An egg-shaped case holds a folded toy quadcopter whose canopy is the egg's top. This ring joins the bottom bowl to that canopy. Heights are from the belly, radii from the axis.
- Outside: a 113 mm arc, upright at radius 39.5 at the belly.
- Bowl: its lip rises 4.2, outer radius 38.2, inner top edge 37.4, with a notch 2 mm wide at 292.5°. Joined for good.
- Canopy edge: 29.3 − 8.3 cos 4θ.
- Canopy pegs: 2.1 to 2.2 mm, radius 34, at 15° and every 90°, ending at 22.
- Canopy beads at 0°, 90°…: 6 mm wide, tip at radius 35.8 and height 21.9, top face 30° from upright, on a springy wall of inner radius 36.4. They must hold the egg shut and open below 20 N in all.
- Folded propellers pass down through the mouth at radius 31.4, at 45°, 135°… Sprung feet slide down the inside.
- 100,000 a year.

The ring narrows upward from the belly to its lobed rim, so the core can draw out downward. That allows injection moulding in ABS. The wall is 1.2 mm, except above the inner shoulder, where it starts at 2.1 mm and thins to 1.2 at a height of about 16, and behind the pegs' sockets, where lug and wall together are up to 2.8 mm thick. These lugs govern the cooling time, and the first mouldings must be checked for sink marks on the outside, both there and round the thicker band.

Behind each canopy lobe stands a tongue 0.9 mm thick and 11 mm wide on a ledge. Its barb overlaps the bead by 0.35 mm, and the canopy's wall does the springing. A window through the ledge lets the core reach the barb's underside, so no slide is needed. The opening force must be tested.

Sockets start at 2.4 mm and widen upward, which gives the pegs about 0.4 mm of play. The rim lies 0.2 mm below the canopy's edge.

Inside, a shoulder at 4.4 covers the whole top of the bowl's lip, so that feet slide past without catching. The peaks of the rim are bevelled at 25°, which leaves a mouth of about 32.1 mm radius for propellers at 31.4. A key rib clocks the ring in the bowl's notch and carries the gate at its foot, hidden after cementing.

CAD program (FreeCAD, mm):

```python
"""Shell collar."""

import math
import FreeCAD as App
import Part
from FreeCAD import Vector

DRAFT = 1.0
EGG_R = 39.5
EGG_UP = ((113, 26), (68, 53))          # a nose arc closes it on the axis
EGG_DOWN = ((66, -37), (19, -80))       # a flat closes it
WAVE_Z, WAVE_RISE, WAVE_GAP = 29.3, 8.3, 0.2
PEG_R = 34
PEG_TURN = 15
PEG_D = 2.2
CANOPY_WALL = 0.9                       # the thinnest that ABS fills
SHELL_WALL = 1.2
LIP_H = 4.2
LIP_T = 1.1
LIP_TOP_R = 37.4
MOUTH_R, MOUTH_BEVEL = 32.5, 25         # the insides of the collar's peaks lead the propellers in
KEY_W = 2
KEY_TURN = 292.5
EYE_D, EYE_Z, EYE_PLAY = 4.4, 17, 0.3   # the collar's sockets for the canopy's pegs
TONGUE_W, TONGUE_R, TONGUE_T, TONGUE_H, LEDGE_T = 11, 35.4, 0.9, 2.6, 1.0
BEAD_H = 0.6
BEAD_Z = 21.9
CATCH_W = 5
CATCH_GRIP = 0.35
CATCH_HOLD = 30
CATCH_LEAD = 25
MOUNT_TURN = 22.5
VALLEY_Z = WAVE_Z - WAVE_RISE - WAVE_GAP
ORIGIN, AXIS = Vector(0, 0, 0), Vector(0, 0, 1)


def sin(angle):
    return math.sin(math.radians(angle))


def cos(angle):
    return math.cos(math.radians(angle))


def tan(angle):
    return math.tan(math.radians(angle))


def polar(r, angle):
    return r * cos(angle), r * sin(angle)


def around(shape, start=0):
    """Four copies of a shape, evenly turned round the egg's axis."""
    return [shape.rotated(ORIGIN, AXIS, start + 90 * k) for k in range(4)]


def egg_arcs():
    """The egg's outline from its flat to its nose: (centre r, centre z, radius, first slope, last slope)."""
    arcs = []
    for rows in (EGG_DOWN, (*EGG_UP, (None, 90))):
        r, z, slope = EGG_R, 0, 0
        for radius, end in rows:
            radius = radius or r / cos(slope)
            centre = r - radius * cos(slope), z - radius * sin(slope)
            arcs.append((*centre, radius, *sorted((slope, end))))
            r, z, slope = centre[0] + radius * cos(end), centre[1] + radius * sin(end), end
    return sorted(arcs, key=lambda arc: arc[3])


EGG_BOTTOM = egg_arcs()[0][1] + egg_arcs()[0][2] * sin(egg_arcs()[0][3])


def egg_r(z, inset):
    """The egg's radius at a height, under a skin of this thickness."""
    return next(r + math.sqrt((radius - inset) ** 2 - (z - centre) ** 2) for r, centre, radius, _, last in egg_arcs() if z <= centre + (radius - inset) * sin(last))


BEAD_R = egg_r(BEAD_Z, CANOPY_WALL) - BEAD_H
CATCH_R, CATCH_Z = BEAD_R + CATCH_GRIP, BEAD_Z + CATCH_GRIP / tan(CATCH_HOLD)


def egg(inset=0.0):
    """The solid egg, less a skin of this thickness; its belly is at z = 0."""
    edges, ends = [], []
    for r, z, radius, first, last in egg_arcs():
        points = [Vector(r + (radius - inset) * cos(a), 0, z + (radius - inset) * sin(a)) for a in (first, (first + last) / 2, last)]
        edges.append(Part.Arc(*points).toShape())
        ends += [points[0], points[2]]
    edges += Part.makePolygon([ends[-1], Vector(0, 0, ends[0].z), ends[0]]).Edges
    return Part.Face(Part.Wire(edges)).revolve(ORIGIN, AXIS, 360)


def below_wave(lift=0.0):
    """All that lies under the four-lobed line on which the egg opens."""
    def ring(r, z, rise):
        turns = [MOUNT_TURN + 7.5 * k for k in range(48)]
        points = [Vector(*polar(r, turn), z - rise * cos(4 * turn)) for turn in turns]
        curve = Part.BSplineCurve()
        curve.interpolate(Points=points, PeriodicFlag=True, Parameters=[float(k) for k in range(49)])
        return Part.Wire([curve.toShape()])
    z = WAVE_Z + lift
    return Part.makeLoft([ring(12, z, 0), ring(26, z, WAVE_RISE), ring(75, z, WAVE_RISE), ring(75, EGG_BOTTOM, 0)], True, True)


def cone(d, height, draft=DRAFT):
    """A drafted round of diameter d at z = 0 that narrows over height."""
    return Part.makeCone(d / 2, d / 2 - height * tan(draft), height)


def prism(length, width, height, draft=DRAFT):
    """A drafted block of length by width at z = 0 that narrows over height."""
    def rectangle(length, width, z):
        x, y = length / 2, width / 2
        return Part.makePolygon([Vector(-x, -y, z), Vector(x, -y, z), Vector(x, y, z), Vector(-x, y, z), Vector(-x, -y, z)])
    less = 2 * abs(height) * tan(draft)
    return Part.makeLoft([rectangle(length, width, 0), rectangle(length - less, width - less, height)], True, True)


def along_wall(outline, width):
    """An outline of (r, z), swept round the egg's axis to this width on either side of +x together."""
    angle = math.degrees(width / outline[0][0])
    points = [Vector(r, 0, z) for r, z in outline]
    face = Part.Face(Part.makePolygon(points + points[:1]))
    return face.revolve(ORIGIN, AXIS, angle).rotated(ORIGIN, AXIS, -angle / 2)


def eye(width, height):
    """The drafted lug that ties a peg or its socket to the egg's wall."""
    def slot(r, z):
        near, far = PEG_R, PEG_R + EYE_D
        return Part.Wire([
            Part.makeLine(Vector(near, -r, z), Vector(far, -r, z)),
            Part.makeCircle(r, Vector(far, 0, z), AXIS, -90, 90),
            Part.makeLine(Vector(far, r, z), Vector(near, r, z)),
            Part.makeCircle(r, Vector(near, 0, z), AXIS, 90, 270),
        ])
    return Part.makeLoft([slot(width / 2, EYE_Z), slot(width / 2 + height * tan(DRAFT / 2), EYE_Z + height)], True, True)


def mouth_bevel():
    """The funnel that bevels the insides of the collar's peaks."""
    return Part.makeCone(MOUTH_R - 3 * tan(MOUTH_BEVEL), MOUTH_R + 3 * tan(MOUTH_BEVEL), 6, Vector(0, 0, WAVE_Z + WAVE_RISE - WAVE_GAP - 3))


def catch_window():
    """The window in a ledge, under the barb of its tongue"""
    low = VALLEY_Z - 2 * LEDGE_T
    return along_wall([(TONGUE_R, CATCH_Z), (TONGUE_R, low), (egg_r(low, SHELL_WALL) - 0.1, low), (egg_r(VALLEY_Z, SHELL_WALL) - 0.05, VALLEY_Z), (CATCH_R, CATCH_Z)], CATCH_W)


inner, foot, top = TONGUE_R - TONGUE_T, VALLEY_Z - LEDGE_T, VALLEY_Z + TONGUE_H

# a shoulder covers the top of the bowl's lip
room = cone(2 * (LIP_TOP_R - 0.1), WAVE_Z + WAVE_RISE).translated(Vector(0, 0, LIP_H + WAVE_GAP))
room = room.fuse(Part.makeCylinder(EGG_R, 2 * LIP_H, Vector(0, 0, WAVE_GAP - LIP_H))).removeSplitter()
room = room.common(egg(SHELL_WALL))

eyes = around(eye(EYE_D, WAVE_Z - EYE_Z), PEG_TURN)
# ledges that carry the tongues
ledges = around(along_wall([(inner + 0.4, foot), (EGG_R, foot), (EGG_R, top), (inner + 0.4, top)], TONGUE_W))
# key rib that dies into the wall
key = prism(2 * LIP_T, KEY_W - 0.3, EYE_Z, -DRAFT / 2)
key = key.translated(Vector(EGG_R - SHELL_WALL, 0, 0)).rotated(ORIGIN, AXIS, KEY_TURN)
inside = Part.makeCompound(eyes + ledges + [key]).common(egg(SHELL_WALL / 2))

collar = egg().cut(room)
collar = collar.common(Part.makeBox(100, 100, 100, Vector(-50, -50, 0)))
collar = collar.cut(Part.makeCone(EGG_R - SHELL_WALL + 0.25, EGG_R - SHELL_WALL - 0.25, 0.8))      # lead-in for the lip
collar = collar.fuse(inside).removeSplitter()
collar = collar.common(below_wave(-WAVE_GAP))
collar = collar.cut(mouth_bevel())

# tongues that stand behind the canopy's lobes, and their barbs
tongue = along_wall([(inner + 0.4, foot), (TONGUE_R, foot), (TONGUE_R, top), (inner + 0.05, top), (inner, foot + 0.6)], TONGUE_W)
barb = along_wall([(TONGUE_R, CATCH_Z - (CATCH_R - TONGUE_R) / tan(CATCH_HOLD)), (CATCH_R, CATCH_Z), (CATCH_R - (top - CATCH_Z) * tan(CATCH_LEAD), top), (TONGUE_R, top)], CATCH_W)
collar = collar.fuse(around(tongue)).removeSplitter()
collar = collar.cut(around(catch_window()))
collar = collar.fuse(around(barb)).removeSplitter()

socket = cone(PEG_D + EYE_PLAY - 0.1, WAVE_Z - EYE_Z, -DRAFT / 2).translated(Vector(PEG_R, 0, EYE_Z + SHELL_WALL))
collar = collar.cut(around(socket, PEG_TURN))

result = collar
Part.show(result)
```
